This bar links a trailer's frame to its hitch and has to come out by hand for storage. Measure everything rearwards from the front pin's axis.

- At the rear it slides into a square socket of 70.75 mm bore, whose mouth is at 507 mm. A level cross pin holds it at 594 mm.
- At the front it takes a 60.3 mm square hitch shank, which reaches back to 82 mm and is held by the front pin, also level.
- Both pins are 14.3 mm in diameter.
- The jack's clamp bolts against one side with two level M10 bolts through the bar, at 106 and 214 mm. Round each bolt, inside the bore, a loose 17.5 mm steel sleeve keeps the walls from being squeezed in.
- The ball is 409 mm ahead of the front pin and 55.5 mm above the bar's axis. It loads the bar with 3 kN lengthways and 1 kN up or down.
- 1,000 a year, used in mud and rain.

A square tube does both jobs: its outside fits the socket and its bore takes the shank. I choose 69.85 mm S355 tube with a 4 mm wall. That leaves 0.9 mm of play in the socket and about 1.5 mm round the shank, enough to slide after powder coating.

The worst bending is at the socket's mouth, 916 mm from the ball. There 1 kN gives 916 N·m, and 3 kN acting 55.5 mm above the bar's axis adds 167 N·m. Together that is 1,083 N·m on about 20,800 mm³, or 52 MPa. The direct pull adds 3 MPa, and the 55 MPa in all is far below the steel's yield of 355 MPa. The pin holes run through the side walls at mid-height, where bending stress is lowest.

The tube is sawn to 850 mm. It starts 48 mm ahead of the front pin and runs 208 mm past the rear one, so 295 mm sits in the socket and keeps droop small. The pin holes are 15 mm and the bolt holes 11 mm, all drilled crossways.

The part in OpenSCAD (millimetres):

```openscad
// Drawbar.

$fn = 96;

bolt_hole = 11;
bar = 69.85;
tube_r = 7;
tube_wall = 4;
bar_front = -1170;
bar_l = 850;
spine_pin_y = -528;
nose_pin_y = -1122;
pin_hole = 15;
clamp_pitch = 108;
jack_y = -962;

module rounded_square(size, r) {
    offset(r = r) square(size - 2 * r, center = true);
}

// Runs along y from its front end; holes are [y, diameter].
module square_tube(size, wall, length, cross = []) {
    difference() {
        rotate([-90, 0, 0])
            linear_extrude(length)
                difference() {
                    rounded_square(size, tube_r);
                    rounded_square(size - 2 * wall, tube_r - wall);
                }
        for (hole = cross)
            translate([0, hole[0], 0])
                rotate([0, 90, 0])
                    cylinder(d = hole[1], h = 2 * size, center = true);
    }
}

pins = [for (y = [nose_pin_y, spine_pin_y]) [y - bar_front, pin_hole]];
bolts = [for (s = [-1, 1]) [jack_y + s * clamp_pitch / 2 - bar_front, bolt_hole]];

square_tube(bar, tube_wall, bar_l, concat(pins, bolts));
```
